This part closes the top of a sanitary valve's body, holds the stem's bearing and carries the drive on two pillars.

Heights are from the top of a flat seal plate, on the stem's axis.
- The plate is 81.8 mm across. In it sits a rubber seal, 34 mm across, that stands 0.3 mm proud and must be pressed flush.
- The body's rim has an 82 mm bore, and its top is at 2.5 mm. It must centre this part.
- A clamp grips a 93 mm rim whose back slopes at 20° from 3.5 mm up. The clamp reaches 9 mm up, with an 85 mm opening.
- The stem bearing is 20 mm outside, with a 22.8 × 8 mm collar at its lower end, just above the seal.
- Pillars with 18 mm shoulders and M10 studs 13 mm long stand at 27 mm, 35 mm either side of the axis.
- The stem's lock nut comes down to 48 mm.
- Line pressure and drive pull the joint apart with 6.2 kN.
- Plate and seal keep product away.
- 1,000 a year.

Since no product reaches it, 304 is enough. The part is round but for two threads, so it is turned from bar and then tapped.

A foot 81.9 mm across and 2.5 mm deep enters the body's 82 mm bore, so the part is centred before the seals are squeezed. Its flat underside presses plate and seal. Above the 93 mm rim, the 20° slope runs in to an 82 mm neck, which leaves 1.5 mm all round inside the clamp's opening.

The disc then widens to 88 mm, to surround the pillar threads at 35 mm. These are 15.5 mm deep for 13 mm studs, with the tap drill 3 mm deeper, and still end 8.5 mm above the underside.

A boss 31 mm across rises to 35.5 mm. It holds the bearing's 20 mm bore over 27.5 mm, for a long guide, and stays clear of the lock nut. A 23 mm recess below takes the collar.

CAD program (CadQuery, mm):

```python
"""Bonnet base."""

import cadquery as cq
from math import radians, tan

CLAMP_Z = 106
BASE_Z = 133
FERRULE_R, FERRULE_H, WEDGE = 46.5, 3.5, tan(radians(20))
REGISTER_R, REGISTER_H = 41, 2.5  # centres the bonnet before its seals are squeezed
PILLAR_X = 35
PILLAR_R = 9
STUD_L = 13
PILLARS = [(PILLAR_X, 0), (-PILLAR_X, 0)]
BASE_H, BOSS_H, BEARING_R, COLLAR_Z = BASE_Z - CLAMP_Z, 35.5, 10, 8
BASE_FOOT = [(REGISTER_R - 0.35, 0), (REGISTER_R - 0.05, 0.3), (REGISTER_R - 0.05, REGISTER_H), (FERRULE_R, REGISTER_H), (FERRULE_R, FERRULE_H)]
BASE_NECK = [(FERRULE_R - 5.5, FERRULE_H + 5.5 * WEDGE, 1), (FERRULE_R - 5.5, 10, 2), (PILLAR_X + PILLAR_R, 14)]
BASE_TOP = [(PILLAR_X + PILLAR_R, BASE_H), (15.5, BASE_H, 5), (15.5, BOSS_H)]
BASE_IN = [(BEARING_R, BOSS_H), (BEARING_R, COLLAR_Z), (11.5, COLLAR_Z), (11.5, 0)]
TAP_D, TAP_DEPTH, TAP_PITCH = 10, STUD_L + 2.5, 1.5


def turned(points):
    """The solid that an outline with corners (x, z, radius) sweeps about Z."""
    body = (
        cq.Workplane("XZ")
        .polyline([p[:2] for p in points])
        .close()
        .revolve(360, (0, 0, 0), (0, 1, 0))
    )
    for x, z, radius in [p for p in points if len(p) > 2]:
        body = (
            body.edges("%CIRCLE")
            .filter(lambda e: abs(e.radius() - x) < 0.01 and abs(e.Center().z - z) < 0.01)
            .fillet(radius)
        )
    return body


def drill(d, depth):
    """The pillar holes, down from the top of the base."""
    return cq.Workplane("XY", origin=(0, 0, BASE_H)).pushPoints(PILLARS).circle(d / 2).extrude(-depth)


# a tap drill runs two pitches past its thread
result = (
    turned(BASE_FOOT + BASE_NECK + BASE_TOP + BASE_IN)
    .cut(drill(TAP_D, TAP_DEPTH))
    .cut(drill(TAP_D - TAP_PITCH, TAP_DEPTH + 2 * TAP_PITCH))
)
```
